Please design the underside of a drone's right outer wing, from the root joint to the tip cap: 980 mm of span.

The section is a four-digit aerofoil, 12.5% thick with 2.5% camber at 40% of the chord. The chord is 289 mm at the root and 194 mm at the tip, and the leading edge sweeps back 7.9 degrees. The part meets the upper skin on the chord plane. Ribs, spar and foam stringers inside carry the bending and support it.

An aileron hangs behind the 78% chord line, from 275 mm outboard of the root to the tip, and swings 20 degrees each way. A servo frame with a lip of 49 × 63 mm, corners rounded to 4 mm, comes through the skin from inside. Its centre is 537 mm from the root and about 43 mm ahead of the hinge line, square to that line. Air loads reach 800 Pa. Sun and 40 °C are normal. Build rate: 150 a year.

Splitting the wing on its chord plane makes this a long, shallow tray, which suits vacuum forming. I use ABS sheet and paint it white for the sun. At 150 a year a forming tool is soon paid for, and hand laminating would cost hours on every wing.

The wall is 1.15 mm round the nose, where knocks land. Behind the first eighth of the chord it is only 0.88 mm. The spar and stringers inside carry what so thin a skin can't, and they are bedded in thickened epoxy because the inside is uneven.

The router then makes two cuts. One removes the aileron's area and leaves the skin's edge 3.5 mm ahead of the hinge line. The other opens the servo window, 0.3 mm larger than the lip. The edge on the chord plane stops 0.075 mm short, half of a 0.15 mm glue line.

CAD program (CadQuery, mm):

```python
"""Right lower skin, in aircraft axes: x forward, y to the left from the aircraft's centre line, z up.
The root joint is at y = -610, the tip joint at y = -1590 and the chord plane at z = 37.
"""

import math
import cadquery as cq

WING_WALL = 1.15
GLUE = 0.15  # epoxy line
OUTER_LOWER_WALL, BED = 0.88, 1.4  # behind its nose a shallow wing skin is thinner and uneven inside, and what lies on it is bedded in thickened epoxy
OUTER_LOWER_NOSE = 0.12  # the share of the chord over which a skin keeps its full wall
WING_Z = 37  # chord plane
LEAD_X, LEAD_SWEEP = 198, 7.9  # leading edge on the centre line, degrees
TRAIL_X, TRAIL_SWEEP = -150, 2.4
JOINT_Y, TIP_Y = 610, 1590
WING_FOIL = (0.125, 0.025)  # thickness and camber, of the chord
EDGE = 1.3  # half thickness of a trailing edge
AILERON_Y, AILERON_HINGE = 885, 0.78


def cos(degrees):
    return math.cos(math.radians(degrees))


def tan(degrees):
    return math.tan(math.radians(degrees))


RIM = GLUE / 2  # a half shell stops this short of its parting plane


def at(place, x=0, y=0, z=0):
    """The point x, y, z of a place's own axes."""
    return cq.Vector((place * cq.Location((x, y, z))).toTuple()[0])


def foil_z(foil, chord, u, side):
    """Height of a four-digit aerofoil at the fraction u of its chord; side 1 is the top, -1 the underside."""
    half = 5 * foil[0] * (0.2969 * u**0.5 - 0.126 * u - 0.3516 * u**2 + 0.2843 * u**3 - 0.1036 * u**4)
    camber = foil[1] * ((0.8 * u - u * u) / 0.16 if u < 0.4 else (0.2 + 0.8 * u - u * u) / 0.36)
    return chord * (camber + side * half) + side * EDGE * u * u


def wing_chord(y):
    """Leading edge and chord at y."""
    lead = LEAD_X - y * tan(LEAD_SWEEP)
    return lead, lead - (TRAIL_X - y * tan(TRAIL_SWEEP))


def wing_x(y, u):
    lead, chord = wing_chord(y)
    return lead - u * chord


def wing_z(x, y, side):
    lead, chord = wing_chord(y)
    return WING_Z + foil_z(WING_FOIL, chord, (lead - x) / chord, side)


def wing_curve(y, wall=0.0, aft=0.0, end=1.0):
    """(x, z) of the underside from the leading edge to the fraction end, a wall's thickness inside the skin; aft is that depth behind the nose."""
    lead, chord = wing_chord(y)
    skin = lambda u: complex(lead - u * chord, WING_Z + foil_z(WING_FOIL, chord, u, -1))
    depth = lambda u: wall + (aft - wall) * min(max((u - OUTER_LOWER_NOSE) / 0.05, 0), 1)
    points = [(lead - wall, WING_Z)]
    for k in range(1, 17):
        u = end * (1 - cos(k * 90 / 16))
        way = skin(u + 1e-5) - skin(u - 1e-5)
        p = skin(u) - 1j * depth(u) * way / abs(way) if k < 16 else skin(u) + 1j * depth(u)
        points.append((p.real, p.imag))
    return points


def half_section(y, curve, level):
    """Closes a curve from the leading edge at a level."""
    return (
        cq.Workplane("XZ", origin=(0, y, 0))
        .spline(curve, parameters=range(len(curve)))
        .lineTo(curve[-1][0], level)
        .lineTo(curve[0][0], level)
        .close()
        .val()
    )


def wing_half(stations):
    """The part of the wing below the chord plane."""
    sections = []
    for y in stations:
        curve = wing_curve(y)
        curve[0] = (curve[0][0], WING_Z - RIM)
        sections.append(half_section(y, curve, WING_Z - RIM))
    return cq.Workplane(obj=cq.Solid.makeLoft(sections, True))


def wing_room(stations):
    """The room in the lower half, which runs out at both ends."""
    past = 0.01
    sections = [
        half_section(y, wing_curve(y, WING_WALL, OUTER_LOWER_WALL, 0.991), WING_Z + 1)
        for y in (stations[0] - past, stations[1] + past)
    ]
    return cq.Workplane(obj=cq.Solid.makeLoft(sections, True))


LIP = 3.5
AILERON_LINK_Y = 1165
LINK = 50.5
BAY_CENTRE = (-7.5, -20)
BAY_SIZE = (49, 63)
BAY_FLANGE = 4
BAY_SEAT = 5.3


def aileron_nose(y):
    """Centre of the aileron's round nose."""
    x = wing_x(y, AILERON_HINGE)
    return cq.Vector(x, y, (wing_z(x, y, 1) + wing_z(x, y, -1)) / 2)


def aileron_frame():
    way = (aileron_nose(TIP_Y) - aileron_nose(AILERON_Y)).normalized()
    ahead = cq.Vector(way.y, -way.x, 0).normalized()
    return cq.Location(cq.Plane(aileron_nose(AILERON_LINK_Y), ahead, ahead.cross(way)))


def servo_bay(skin):
    """The servo's output, LINK from the hinge, its frame lying on the skin whose height is skin(x)."""
    x = LINK
    for _ in range(4):
        aft, fore = (x + BAY_CENTRE[0] + s * (BAY_SIZE[0] / 2 + BAY_FLANGE) for s in (-1, 1))
        slope = (skin(fore) - skin(aft)) / (fore - aft)
        z = skin(aft) + slope * (x - aft) + BAY_SEAT + BED
        x = math.sqrt(LINK**2 - z**2)
    return cq.Location((x, 0, z), (0, -math.degrees(math.atan(slope)), 0))


def bay_window(bay):
    """The opening in the skin round a servo frame's lip, in plan."""
    centre, ahead = at(bay, *BAY_CENTRE, -BAY_SEAT - 1), at(bay, 1) - at(bay)
    return (
        cq.Workplane()
        .box(BAY_SIZE[0] * math.hypot(ahead.x, ahead.y) + 0.3, BAY_SIZE[1] + 0.3, 99, centered=(True, True, False))
        .edges("|Z")
        .fillet(4.15)
        .rotate((0, 0, 0), (0, 0, 1), math.degrees(math.atan2(ahead.y, ahead.x)))
        .translate((centre.x, centre.y, 0))
    )


PANEL_GAP = 0.2  # each skin stops this short of a joint
OUTER_SPAN = [JOINT_Y + PANEL_GAP, TIP_Y - PANEL_GAP]


def aileron_notch():
    """In plan, from the trailing edge to the hinge and out past the tip."""
    lip = lambda y: (aileron_nose(y).x + LIP, y)
    points = [(wing_x(AILERON_Y, 1) - 5, AILERON_Y), lip(AILERON_Y), lip(TIP_Y + 5), (-260, TIP_Y + 5)]
    return cq.Workplane().polyline(points).close().extrude(99)


def wing_window():
    frame = aileron_frame()

    def skin(x):
        p = at(frame, x, BAY_CENTRE[1])
        return wing_z(p.x, p.y, -1) - p.z

    return bay_window(frame * servo_bay(skin))


piece = (
    wing_half(OUTER_SPAN)
    .cut(wing_room(OUTER_SPAN))
    .cut(aileron_notch())
    .cut(wing_window())
)

result = piece.mirror("XZ")
```
